When the user lets go of a connector's lid, it must swing shut whichever way up the connector lies.
- Datum: the hinge axis, lid closed, x toward the lid, y up.
- Lid: needs 19 N mm at most to lift its weight, and opens 135 degrees.
- Pin: 4 mm, on that axis.
- Pocket in the lid's arm: 13.9 mm wide at the pin, from y −4.5 to y 4.2, open to the rear. Its floor runs forward to x 7 and takes the closing force.
- Housing: a fixed surface about 11 mm below the axis, at x −7, takes the reaction.
- Wet and muddy; 20,000 openings.
- 50,000 a year.

A torsion spring round the pin uses room that is already there. Stainless 301 spring wire suits the wet, and is coiled and bent in one go.

The moment must beat 19 N mm with the lid closed, yet not overstress the wire when open. That asks for a soft spring with much preload. Wire of 0.8 mm on a 7.4 mm mean diameter with 15 turns gives about 11 N mm per radian. Wound up by 170 degrees at fitting, it holds 33 N mm shut and 59 N mm open.

Open, the wire stands at about 1,270 MPa, roughly two thirds of its strength. The life is to be tested.

At 0.85 mm pitch the turns barely clear each other, and the coil is 13.5 mm long, within the pocket. A 12.6 mm leg slants back and down to the housing. A 6.5 mm leg points forward and presses on the pocket's floor.

The model shows the spring wound up, with the lid shut. Coiled to that shape it would hold nothing shut. It must be made with the forward leg turned back by the 170 degrees, clockwise with x to the right and y up, which leaves about 14.4 turns on a 7.6 mm mean diameter.

The model, in build123d:

```python
"""Lid spring, wound up as it sits with the lid shut. This is not its free shape."""

from math import cos, radians, sin
from build123d import *

WIRE = 0.8
COIL_R = 3.7
COIL_PITCH = 0.85
COILS = 15
FOOT_ANGLE, FOOT_L, LEG_ANGLE, LEG_L = 40, 12.6, -4, 6.5  # the spring's legs on housing and arm
WRAP = 360 * COILS + LEG_ANGLE - FOOT_ANGLE


def polar(r, angle):
    return r * cos(radians(angle)), r * sin(radians(angle))


def lid_spring_path():
    height = COIL_PITCH * WRAP / 360
    with BuildLine() as path:
        coil = Helix(COIL_PITCH, height, COIL_R, center=(0, 0, -height / 2))
        Line(coil @ 0 - (0, FOOT_L), coil @ 0)
        Line(coil @ 1, coil @ 1 + polar(LEG_L, 90 + WRAP))
    return path.wire().rotate(Axis.Z, FOOT_ANGLE - 90)


path = lid_spring_path()
with BuildPart() as part:
    with BuildSketch(Plane(path @ 0, z_dir=path % 0)):
        Circle(WIRE / 2)
    sweep(path=path, is_frenet=True)

result = part.part
```
